- Supports the lower run of a cable chain beside a travelling bridge, and holds the chain's fixed end.
- Datums: the outer face of the bridge's side rib, the chain's underside, and the bridge's middle (y = 0).
- Rib: M5 threads 12 deep at y = -260, -95 and 70, 92 mm above the chain's underside. The rib's lower edge is 55 mm above it.
- Chain: 90 wide and 35 high, its middle 62 mm out from the rib. The lower run lies between y = -185 and 100.
- Fixed end link: 108 wide and 50 long, from y = 100 to 150, with two 5.5 mm holes 97.5 apart at y = 125.
- Chain and leads weigh about 2 kg. When the bridge hits its buffers they pull at 9 g, square to the rib.
- Foundry dust; 40 a year.

One bent sheet does both jobs: a floor under the chain, and a wall tall enough to reach the rib's threads. I use 2 mm DC01, laser-cut, bent and powder coated.

The tall wall is 108 mm high, 14 mm above the screw line. A buffer stop pulls with 2 kg x 9 g = 180 N, about 75 mm below the screws. The chain is fixed at y = 125, past the last screw at y = 70, so I let that screw take it all. The wall from halfway to the next screw to the tray's end, less the hole, is 187 mm long. That bends the sheet at 13,400 / (187 x 2² / 6) = 107 MPa. DC01 yields at 140 MPa or more, so it holds, with 30% in hand. Right beside the screw's head the stress is higher: look there for a bend after a buffer stop.

The tray is 124 mm wide outside, so the 108 mm end link has 6 mm free on each side. A 25 mm lip on the far edge keeps the chain from wandering off and stiffens the floor. The length runs from y = -290 to 180, past the end link at one end and past the chain's farthest lower run at the other. All holes are plain clearance holes, cut with the outline.

CAD program (CadQuery, mm):

```python
"""Y tray."""

import cadquery as cq

CLEAR = {3: 3.4, 4: 4.5, 5: 5.5, 6: 6.6, 8: 9, 10: 11, 12: 13.5, 16: 17.5}
BRIDGE_L = 380
CHAIN = {"X": (118, 35, 56, 100), "Y": (90, 35, 46, 100), "Z": (50, 30, 42, 75)}
CHAIN_WALL = 1.5
END_LINK = 50
END_CHEEK = 9
TRAY_T = 2
SHEET_CORNER = 3
Y_CHAIN_X = -252
Y_CHAIN_FIXED = 100
TRAY_H = 25
Y_TRAY_FROM, Y_TRAY_TO, Y_TRAY_W, Y_TRAY_H, Y_TRAY_BOLTS, Y_TRAY_BOLT_Z = -290, 180, 124, 108, (-260, -95, 70), 94
LINK_BOLTS = {axis: CHAIN[axis][0] + END_CHEEK - CHAIN_WALL for axis in CHAIN}
Y_TRAY_MID = (Y_TRAY_FROM + Y_TRAY_TO) / 2


def make_y_tray():
    """Its tall wall is screwed to the bridge's side rib. x runs out from the rib's face, and z up from the floor's underside, 2 mm below the chain's.
    y = 0 is the tray's middle, at y = -55 in the brief, and y runs the opposite way."""
    # Sheet of thickness TRAY_T, with square bends at an inside radius of TRAY_T and round corners
    tray = (
        cq.Workplane("XZ")
        .polyline([
            (0, Y_TRAY_H),
            (0, 0),
            (Y_TRAY_W, 0),
            (Y_TRAY_W, TRAY_H),
            (Y_TRAY_W - TRAY_T, TRAY_H),
            (Y_TRAY_W - TRAY_T, TRAY_T),
            (TRAY_T, TRAY_T),
            (TRAY_T, Y_TRAY_H),
        ])
        .close()
        .extrude((Y_TRAY_TO - Y_TRAY_FROM) / 2, both=True)
    )
    tray = tray.edges("|Y").filter(lambda e: abs(e.Center().z - TRAY_T) < 0.01).fillet(TRAY_T)
    tray = tray.edges("|Y and <Z").fillet(2 * TRAY_T)
    tray = tray.edges("|X").filter(lambda e: e.Length() < 2 * TRAY_T).fillet(SHEET_CORNER)

    wall_holes = (
        cq.Workplane("YZ")
        .pushPoints([(Y_TRAY_MID - y, Y_TRAY_BOLT_Z) for y in Y_TRAY_BOLTS])
        .circle(CLEAR[5] / 2)
        .extrude(TRAY_T)
    )
    link_holes = (
        cq.Workplane("XY")
        .center(-Y_CHAIN_X - BRIDGE_L / 2, Y_TRAY_MID - Y_CHAIN_FIXED - END_LINK / 2)
        .rarray(LINK_BOLTS["Y"], 1, 2, 1)
        .circle(CLEAR[5] / 2)
        .extrude(TRAY_T)
    )
    return tray.cut(wall_holes).cut(link_holes)


result = make_y_tray()
```
